A pool cleaner's carrying handle turns on two of these, one at each side of the plastic shell. Measured outward from the inner face of the shell's boss:

- the boss is 4 mm thick, with a hole of 8.25 mm;
- the handle's foot begins at 4.5 mm and must be clamped tight to the bush;
- a 4.2 mm tapping screw with a pan head of 7.9 mm comes from inside the shell and goes through into the foot;
- inside, there is a flat round seat 11.8 mm across.

The handle must swing freely by hand through 98° and never pull out of the shell. The two together carry 100 N across their axis. They work in chlorinated or salt water without grease. 100,000 a year.

The screw has to be tight while the handle stays loose, so the bush must be longer than the wall it turns in. From flange to foot I need 4 mm of wall and 0.5 mm of gap, and I add 0.6 mm of end play. With a 2 mm flange that makes 7.1 mm.

The shank is 8 mm, which leaves 0.25 mm in the hole. Half of the load, 50 N over 8 × 4 mm, presses with 1.6 MPa, little for acetal, which also runs well in water without grease. The bore of 4.5 mm clears the screw and leaves a wall of 1.75 mm. The flange is 11 mm across: it covers the screw's head, fits the seat, and keeps the bush from being drawn out through the hole. A 0.5 mm chamfer leads the end in.

All of it is round and steps one way, so a plain two-plate mould parted on the flange is enough.

The model, in FreeCAD:

```python
"""Handle bush. z runs outward from the flange's face under the screw's head; the inner face of the shell's boss is at z = 2.6."""

import FreeCAD as App
import Part
from FreeCAD import Vector

PIVOT_X = 114
PIVOT_WALL = 4
BUSH_D = 8
BUSH_FLANGE = (11, 2)
FOOT_X = PIVOT_X + 0.5
CLEAR = {2.2: 2.6, 2.9: 3.4, 3.5: 4, 4.2: 4.5}
BUSH_L = FOOT_X - PIVOT_X + PIVOT_WALL + 0.6 + BUSH_FLANGE[1]

(flange, t), r, bore = BUSH_FLANGE, BUSH_D / 2, CLEAR[4.2] / 2
bush = Part.makeCylinder(flange / 2, t)
bush = bush.fuse(Part.makeCylinder(r, BUSH_L - 0.5))
bush = bush.fuse(Part.makeCone(r, r - 0.5, 0.5, Vector(0, 0, BUSH_L - 0.5)))
bush = bush.cut(Part.makeCylinder(bore, BUSH_L + 2, Vector(0, 0, -1)))

result = bush.removeSplitter()
Part.show(result)
```
